Protect a crane's supply cable where it passes through a hollow steel spindle.

- Datum: the spindle's top end face, on its axis.
- The spindle's bore is 20 mm and 181 mm long, with 1 mm chamfers. Its top face is flat out to 38 mm diameter.
- The cable is 8.5 mm thick and comes up from below. It starts to bend sideways 6 mm above the datum, at 28 mm radius.
- The cable's upper end turns with the crane's head, 111° each way, many times a day. The spindle stands still.
- The cable must touch no steel at either end of the bore, and must not drag the part out.
- Indoors, 5 to 40 °C, some grease from the bearings round the spindle.
- 150 a year.

The part has to be smooth, insulating and kind to a cable that twists, so it is turned from PA6. A 12 mm bore leaves the 8.5 mm cable free to turn and still allows a wall of about 4 mm.

Only the top 25 mm grips: it is 20.1 mm in the 20 mm bore. The rest is 19.6 mm and slides in by hand, so the part isn't pressed over its whole length. A 28 mm flange, 4 mm thick, sits on the spindle's end face. It stops the part going through and stays below the cable's bend.

The cable rubs most at the mouth, so that is rounded to 6 mm radius, through the flange and into the bore. The foot reaches 2 mm past the spindle's lower end and keeps the cable off the steel edge there.

The part in CadQuery (millimetres):

```python
"""Spindle liner. Keeps the supply cable off the steel from end to end; its mouth is rounded where the cable turns with the head.
z = 0 lies 151 mm below the spindle's top end face."""

import math

import cadquery as cq

SPINDLE_FOOT = -30
SPINDLE_TOP = 151
SPINDLE_BORE = 20
LINER_BORE, LINER_FLANGE, LINER_ROUND, LINER_SEAT_L, LINER_GRIP = 12, (28, 4), 6, 25, 0.1

LINER_TOP = SPINDLE_TOP + LINER_FLANGE[1]

r, mouth = LINER_BORE / 2, LINER_BORE / 2 + LINER_ROUND
start = SPINDLE_FOOT - 2
edge = 0.5  # chamfer
body_r = (SPINDLE_BORE - 0.4) / 2
seat_r = (SPINDLE_BORE + LINER_GRIP) / 2
flange_r = LINER_FLANGE[0] / 2
flare_mid = LINER_ROUND * math.sqrt(0.5)

liner = (
    cq.Workplane("XZ")
    .moveTo(r + edge, start)
    .lineTo(body_r - edge, start)
    .lineTo(body_r, start + edge)
    .lineTo(body_r, SPINDLE_TOP - LINER_SEAT_L)
    .lineTo(seat_r, SPINDLE_TOP - LINER_SEAT_L)
    .lineTo(seat_r, SPINDLE_TOP)
    .lineTo(flange_r - edge, SPINDLE_TOP)
    .lineTo(flange_r, SPINDLE_TOP + edge)
    .lineTo(flange_r, LINER_TOP - edge)
    .lineTo(flange_r - edge, LINER_TOP)
    .lineTo(mouth, LINER_TOP)
    .threePointArc(
        (mouth - flare_mid, LINER_TOP - LINER_ROUND + flare_mid),
        (r, LINER_TOP - LINER_ROUND),
    )
    .lineTo(r, start + edge)
    .close()
    .revolve(360, (0, 0), (0, 1))
)

result = liner
```
